- A foil strip 58 wide is wound on this part, to a roll of 140 diameter, at up to 20 N.
- It sits on a driven shaft of 75, between two flat discs of 160 diameter whose faces are 60 apart.
- Three plastic strips, 7.8 wide, press outward from the shaft along its full length. They drive it by friction, at up to about 2 N m.
- The shaft runs about 10% faster than the part at some 15 rpm, so they slip all the time, dry.
- The next machine takes cores of 76.2 bore.
- No fibres or metal dust may reach the foil. The room is very dry.
- 160 a year, with no budget for a mould.

The bore must be 76.2 for the next machine, and it is a sliding face here as well. Acetal slides dry, sheds no fibres and hardly changes size with humidity. At 160 a year it is turned, as a mould would never pay.

Plain acetal misses one need, though: it cannot shed static. Rubbing on the plastic strips in so dry a room, it charges, which draws dust to the foil and can give a shock to whoever lifts the roll off. Its surface has some 10^13 ohm or more, and 10^9 at most is wanted. So the core is turned from a static-dissipative acetal filled with carbon black, ordered with a surface of 10^9 ohm at most. Carbon black is no fibre and conducts without moisture; grades with only an antistatic additive often lie above 10^9. The charge then drains through the foil to the machine's earthed metal. When the strips are let down and the roll is drawn off, the core lies on the chromed steel shaft, which takes what is left. This stock costs more than plain acetal.

The slip makes little heat: 2 N m × 0.16 rad/s = 0.3 W.

With 86 outside, the wall is 4.9, thick enough to turn round and to keep its shape under a wound roll. It leaves 27 mm of winding depth up to 140.

The length is 59.8. That gives 0.1 of play at each disc, so the core can slip without rubbing hard on them, and leaves about 1 mm beside each edge of the strip. Bore and outside are plain and all edges are chamfered 0.5, so nothing catches the foil.

The model, in build123d:

```python
"""Strip core, turned from static-dissipative acetal: filled with carbon black, no fibres, surface 10^9 ohm at most."""

from build123d import *

STRIP = 58
CORE_BORE = 76.2
CORE_D = 86
CORE_L = STRIP + 2
CORE_PLAY = 0.1  # at each end, between the discs


def turned(start, outside, inside=0, edge=0.5, root=0):
    """Half section about z. Steps are (diameter, to z); inside is steps or one bore; outer corners are chamfered by edge, or by a step's third number, and inner ones rounded by root."""
    sides = []
    for steps in (outside, inside if isinstance(inside, list) else [(inside, outside[-1][1])]):
        levels = [start] + [step[1] for step in steps]
        sides.append([(Vector(d / 2, z), own[0] if own else edge) for k, (d, _, *own) in enumerate(steps) for z in levels[k : k + 2]])
    loop, points, roots = sides[0] + sides[1][::-1], [], []
    for (before, _), (corner, size), (after, _) in zip(loop[-1:] + loop, loop, loop[1:] + loop[:1]):
        a, b = corner - before, after - corner
        broken = size and corner.X > 0 and a.cross(b).Z > 0 and min(a.length, b.length) > 2.5 * size
        points += [corner - a.normalized() * size, corner + b.normalized() * size] if broken else [corner]
        roots += [corner] * (a.cross(b).Z < 0 < 2 * root < min(a.length, b.length))
    with BuildSketch(Plane.XZ) as sketch:
        Polygon(*points, align=None)
        for corner in roots:
            fillet(sketch.vertices().sort_by_distance(corner)[0], root)
    return sketch.sketch


length = CORE_L

with BuildPart() as core:
    revolve(turned(CORE_PLAY, [(CORE_D, length - CORE_PLAY)], CORE_BORE), Axis.Z)

result = core.part
```
